An equipment deck in the base of an indoor robot stands on pillars, and this one serves its front corners. From the top face of the 6 mm floor plate, the underside of the 3 mm deck lies 210 mm up; both sheets have 9 mm holes in line. The floor plate can be reached only from below, while the deck must lift off upwards with the pillars left standing. Each pillar carries about 10 N up or down and 20 N sideways in a knock. Make 300 a year.

The two directions of access settle the ends. The foot has an M8 thread, 19 deep, for a screw from below. The top has an M8 stud, 14 long, which passes the 3 mm deck and takes a lock nut from above. A groove 6.2 across and 2.5 wide at the stud's root lets the deck sit flat on the shoulder.

Hexagon bar, 14 across flats, gives a spanner something to hold while the nut is turned, and needs no milling. A side knock of 20 N at 210 gives 4.2 N m at the foot. With the thread's bore taken out, that is about 16 MPa.

Such loads don't call for steel. Aluminium 6061-T6 makes the pillar about 100 g instead of nearly 300, and bare metal will do indoors. The lathe turns the stud and groove at one end and drills and taps the other.

CAD program (build123d, mm):

```python
"""Pillar."""

import math
from build123d import *

PITCH = {3: 0.5, 4: 0.7, 5: 0.8, 6: 1, 8: 1.25}
FOOT_THREAD = 19
PILLAR_AF = 14
PILLAR_L = 210
PILLAR_STUD = 14


def turned(*points):
    """Half the section of a round piece: radius and height."""
    with BuildSketch(Plane.XZ) as section:
        Polygon(*points, align=None)
    return section.sketch


def drilled(d, depth, size=None, thread=None):
    """A blind hole from z = 0 down, with the drill's point and its thread."""
    r, tip = d / 2, d / 2 / math.tan(math.radians(59))
    mouth = [(size / 2, 0), (size / 2, -thread), (r, -thread)] if size else [(r, 0)]
    with BuildPart() as hole:
        revolve(turned((0, 0), *mouth, (r, -depth), (0, -depth - tip)))
    return hole.part


def tap_hole(size, thread):
    return drilled(round(size - PITCH[size] + 0.01, 1), thread + 3 * PITCH[size], size, thread)


def groove(d, width):
    """What a groove takes from a shaft, from z = 0 up."""
    with BuildPart() as ring:
        revolve(turned((d / 2, 0), (d / 2 + 6, 0), (d / 2 + 6, width), (d / 2, width)))
    return ring.part


def solid_of(profile):
    return turned((0, profile[0][1]), *profile, (0, profile[-1][1]))


STUD_RELIEF = (6.2, 2.5)


def stud_profile(length):
    return [(4, length), (4, length + PILLAR_STUD - 1), (3, length + PILLAR_STUD)]


length = PILLAR_L

with BuildPart() as pillar:
    with BuildSketch():
        RegularPolygon(PILLAR_AF / 2, 6, major_radius=False)
    extrude(amount=length)
    revolve(solid_of(stud_profile(length)))
    with Locations((0, 0, length)):
        add(groove(*STUD_RELIEF), mode=Mode.SUBTRACT)
    with Locations(Rot(X=180)):
        add(tap_hole(8, FOOT_THREAD), mode=Mode.SUBTRACT)

result = pillar.part
```
